- A small camera looks forward through a hole in a robot's sensor drum. This part holds it from behind.
- Datum: the camera's axis, where it meets the rear ends of two spacers.
- Spacers: hexagonal, 5.5 mm across flats, M3 threads, at 20 mm right and 20 mm up, and 20 mm left and 20 mm down as seen from behind.
- Camera: 72 g, 46 mm deep, with a central M3 socket 9 mm deep in its back. It must be able to turn about its axis while it is being set.
- Load: its own weight at 2 g, 1.4 N, about 20 mm in front of the part.
- Dry and indoors; 30 a year.

Three screw points lie on one diagonal line, so a straight flat bar joins them with the least metal. It is laser-cut from 2 mm 5052 and tumbled to take off the edges. It needs no bends.

The bar is 16 mm wide with round ends, and 72.6 mm long over all. That gives the spacers and the camera's back a flat seat. The camera's 1.4 N at 20 mm makes 0.03 N m. Across the middle hole, 12.6 mm of width remains, and the stress stays below 5 MPa, so stiffness and strength are no concern.

All three holes are 3.4 mm, plain clearance for M3. The single middle screw lets the camera turn until its picture is level, then clamps it. An M3 × 8 screw reaches 6 mm into the 9 mm socket.

CAD program (FreeCAD, mm):

```python
"""Camera bridge, drawn as seen from the front: y is up, z points forward to the camera, and z = 0 is the face against the spacers."""

import math
import FreeCAD as App
import Part
from FreeCAD import Vector

SHEET = 2
CLEAR = {3: 3.4, 4: 4.5, 5: 5.5, 6: 6.6, 8: 9}
SONAR_SCREW = 20
BRIDGE_W = 16
SIDES = (-1, 1)
EYE_BOLTS = [Vector(s * SONAR_SCREW, -s * SONAR_SCREW, 0) for s in SIDES]


def holes(shape, places, d, depth):
    return shape.cut([Part.makeCylinder(d / 2, depth, p - Vector(0, 0, depth)) for p in places])


def slot(length, width):
    x, r = length / 2, width / 2
    edges = [
        Part.LineSegment(Vector(-x, -r, 0), Vector(x, -r, 0)).toShape(),
        Part.Arc(Vector(x, -r, 0), Vector(x + r, 0, 0), Vector(x, r, 0)).toShape(),
        Part.LineSegment(Vector(x, r, 0), Vector(-x, r, 0)).toShape(),
        Part.Arc(Vector(-x, r, 0), Vector(-x - r, 0, 0), Vector(-x, -r, 0)).toShape(),
    ]
    return Part.Face(Part.Wire(edges))


bridge = slot(2 * SONAR_SCREW * math.sqrt(2), BRIDGE_W).extrude(Vector(0, 0, -SHEET))
bridge.rotate(Vector(0, 0, 0), Vector(0, 0, 1), -45)
bridge = holes(bridge, EYE_BOLTS + [Vector(0, 0, 0)], CLEAR[3], SHEET)

result = bridge
Part.show(result)
```
